Each end of a small oven for fibre sleeves has a clamp in the lid that holds the fibre straight while the sleeve shrinks. We need the soft part that touches the fibre. With the lid shut, a flat seat in the lid, about 4.1 × 11.6 mm between two end walls, faces a flat platform 3.85 mm below it. The fibre lies on the platform along the seat's long side and is anywhere from 0.25 to 0.9 mm thick, coating included. All sizes must be held without changing anything, and none may be marked. The lid is kept shut by small magnets, so the part should not push it up with more than about 3 N. Allow for 120 °C at the platform. There are two in each machine: 4,000 a year.

The thinnest fibre sets the height and the thickest sets the softness. I make the pad 4 mm thick, 0.15 more than the space, so it touches the platform even with no fibre and grips a 0.25 one. A 0.9 fibre then sinks in by 1.05 mm, about a quarter of the thickness.

That fails if the sheet is thin. Sponge of this thickness commonly varies by about 0.4 mm either way, and a 3.6 pad would stop 0.25 short of the platform and leave a 0.25 fibre loose. So the sheet must be measured before it is cut, and used only if it is 4.0 to 4.4 mm thick. A year's pads take less than half a square metre.

Soft silicone sponge, 50 kPa at a quarter squeezed, suits that and stands the heat. If a strip 2 mm wide follows the fibre over the pad's 10 mm, the push is about 1 N. In a 4.4 pad that strip is squeezed by a third and the rest of the pad by an eighth, which makes nearly 2 N. The magnets can hold either.

In plan it is 4 × 10 mm, just inside the seat's width and 1.6 shorter than the seat, which leaves room for placing it by hand. It is cut from sheet on a steel-rule die, with 0.5 corners, and glued to the seat.

The model, in OpenSCAD:

```openscad
// Oven pad.

$fn = 96;

oven_pad = [4, 10, 4];

length = oven_pad[0];
width = oven_pad[1];
thickness = oven_pad[2];
corner_radius = 0.5;

linear_extrude(height = thickness)
    offset(r = corner_radius)
        offset(delta = -corner_radius)
            square([length, width], center = true);
```
